Small air cylinders are fixed to a machine by their threaded nose, and each is supplied with the nut that does it.

The nose is M16x1.5 and stands 17 mm out from a flat shoulder; its first 1.5 mm is plain. A 3 mm mounting plate goes between shoulder and nut. The user tightens the nut with an ordinary spanner, and may take it off and refit it.

The piston's stops send blows of up to 540 N along the axis. The nut works indoors in condensation, at -20 to 70 °C. Nothing may stand outside a 28 mm circle about the axis. We need 50,000 a year at a low price.

At 50,000 a year, a nut former wastes far less steel than turning from hexagon bar. C10C flows well cold; the blank is upset, formed to a hexagon, pierced, then tapped M16x1.5. Zinc plating protects it from condensation.

It is 22 mm across flats for a standard spanner. The blunt corners that cold forming leaves measure 25 mm, inside the 28 mm circle. The 5 mm thickness gives about 3 turns of thread, ample for 540 N. With the plate, it uses 8 mm of the 17 mm nose.

The 3 mm plate is thicker than the nose's plain length, so the nut clamps before its thread runs out. Both mouths are countersunk to 16.6 mm to help it start, and the hexagon's corners are chamfered at 30 degrees on both faces.

CAD program (CadQuery, mm):

```python
"""Nose nut."""

import math
import cadquery as cq

BOSS_D = 16
NOSE_NUT_AF, NOSE_NUT_H = 22, 5
NOSE_NUT_CORNERS = 25  # across its blunt, cold-formed corners
NOSE_NUT_SINK = 16.6  # countersink of its thread
NUT_CHAMFER_ANGLE = 30


def tan(degrees):
    return math.tan(math.radians(degrees))


def round_piece(outline):
    """A round piece, from the (radius, z) corners of its half section."""
    return cq.Workplane("XZ").polyline(outline).close().revolve(360, (0, 0, 0), (0, 1, 0))


def hexagon_nut(across_flats, height, thread_d, across_corners):
    r = across_flats / 2
    corner = across_corners / 2
    drop = (corner - r) * tan(NUT_CHAMFER_ANGLE)
    blank = round_piece([(0, 0), (r, 0), (corner, drop), (corner, height - drop), (r, height), (0, height)])
    return (
        cq.Workplane("XY")
        .polygon(6, 2 * across_flats / math.sqrt(3))
        .circle(thread_d / 2)
        .extrude(height)
        .intersect(blank)
    )


result = (
    hexagon_nut(NOSE_NUT_AF, NOSE_NUT_H, BOSS_D, NOSE_NUT_CORNERS)
    .edges("%CIRCLE")
    .edges(cq.selectors.RadiusNthSelector(0))
    .chamfer((NOSE_NUT_SINK - BOSS_D) / 2)
)
```
